Small motors run at about 33,000 rpm at full power; the rotors they drive want 7,500. An acetal crown gear of 48 teeth sits on each rotor shaft, module 0.3 and 20° pressure angle. Your part is the gear on the motor shaft that meshes with it.

Take the rotor axis as datum. The motor shaft crosses it at a right angle. The crown teeth lie between 7 and 8 mm from the datum; their tips are 1.42 mm below the motor axis and their roots 2.1 mm below. The motor's face is 10 mm from the datum. Its plain 0.8 mm shaft ends 5.7 mm from it. The gear must stay on by itself, without glue.

Peak torque is 1.15 mN m. No grease, some dust. Four go into each craft: 1,200,000 a year.

33,000 / 7,500 is 4.4, and 48 / 4.4 gives 11 teeth. The gear runs dry against acetal, and plain acetal wears fast on itself. So it is moulded in acetal filled with about 20% PTFE, which slides well on the plain grade. At over a million a year moulding also costs far less than cutting teeth.

The tip radius is 1.98 mm, 0.12 mm clear of the crown's roots. The root radius is 1.3 mm, the same distance from its tips. At peak torque a tooth carries about 0.74 N. With all of that at the tip, on the 1 mm of shared width, the root sees 6 × 0.74 × 0.68 / 0.43² = 16 MPa, well below acetal's strength.

The gear is 3.2 mm long. It covers the crown's teeth with about a millimetre to spare at each end, and gives the press fit length. Three narrow lands in the bore grip the shaft with 0.09 mm of interference and yield as it goes in, which limits the stress in the thin hub.

The PTFE also makes the bore slip more easily on the shaft. The yielded lands press with about 3 × 0.25 × 3 × 50 = 110 N, and at a friction of 0.1 that holds 110 × 0.1 × 0.4 = 4.4 mN m when new. Beside a warm motor the grip may relax to a third, about 1.5 mN m, against the peak of 1.15. That margin is thin, so the first mouldings must be tried at peak torque after ageing warm on their shafts. If any slips, a fourth land adds a third to the grip.

The model, in OpenSCAD:

```openscad
// Pinion. Z runs along the motor shaft toward the rotor axis; z = 0 is the end that faces the motor, 9 mm from the rotor axis.

$fn = 96;
eps = 0.01;

LAND_W = 0.25;  // a ribbed seat: its lands yield and take the interference, and the hub sees 30 MPa at most
PINION_CRUSH = 0.09;
MOTOR_SHAFT_D = 0.8;
MODULE = 0.3;
PINION_TEETH = 11;
PRESSURE_ANGLE = 20;
PINION_SHIFT = 0.1;
PINION_TIP_R = 1.98;
PINION_ROOT_R = 1.3;
PINION_L = 3.2;
FLANK_STEPS = 16;
TIP_STEPS = 4;

function polar(radius, degrees) = radius * [cos(degrees), sin(degrees)];

// A seat for a pin of diameter d: wider than the pin, but for the lands that the pin crushes.
module ribbed_bore(d, length, crush, lands, lead) {
    translate([0, 0, -eps])
        linear_extrude(length + 2 * eps)
            difference() {
                circle(d = d + 0.2);
                for (k = [0 : lands - 1])
                    rotate(k * 360 / lands)
                        translate([0, -LAND_W / 2])
                            square([d, LAND_W]);
            }
    rotate_extrude()
        polygon([
            [0, -eps],
            [d / 2 + lead + eps, -eps],
            [(d - crush) / 2, lead + crush / 2],
            [(d - crush) / 2, length + eps],
            [0, length + eps]
        ]);
}

BASE_R = MODULE * PINION_TEETH / 2 * cos(PRESSURE_ANGLE);

// The involute function, in degrees.
function involute(a) = tan(a) * 180 / PI - a;

// Half the angle that a pinion tooth takes at this radius, in degrees.
function pinion_half_angle(radius) =
    (90 + 2 * PINION_SHIFT * tan(PRESSURE_ANGLE) * 180 / PI) / PINION_TEETH
    + involute(PRESSURE_ANGLE) - involute(acos(min(BASE_R / radius, 1)));

module tooth() {
    radii = [for (k = [0 : FLANK_STEPS]) BASE_R + (PINION_TIP_R - BASE_R) * k / FLANK_STEPS];
    tip_angle = pinion_half_angle(PINION_TIP_R);
    polygon([
        [0, 0],
        for (r = radii) polar(r, -pinion_half_angle(r)),
        for (k = [1 : TIP_STEPS - 1]) polar(PINION_TIP_R, tip_angle * (2 * k / TIP_STEPS - 1)),
        for (k = [FLANK_STEPS : -1 : 0]) polar(radii[k], pinion_half_angle(radii[k]))
    ]);
}

module pinion() {
    difference() {
        linear_extrude(PINION_L) {
            circle(PINION_ROOT_R);
            for (k = [0 : PINION_TEETH - 1])
                rotate(k * 360 / PINION_TEETH)
                    tooth();
        }
        ribbed_bore(MOTOR_SHAFT_D, PINION_L, PINION_CRUSH, 3, 0.2);
    }
}

pinion();
```
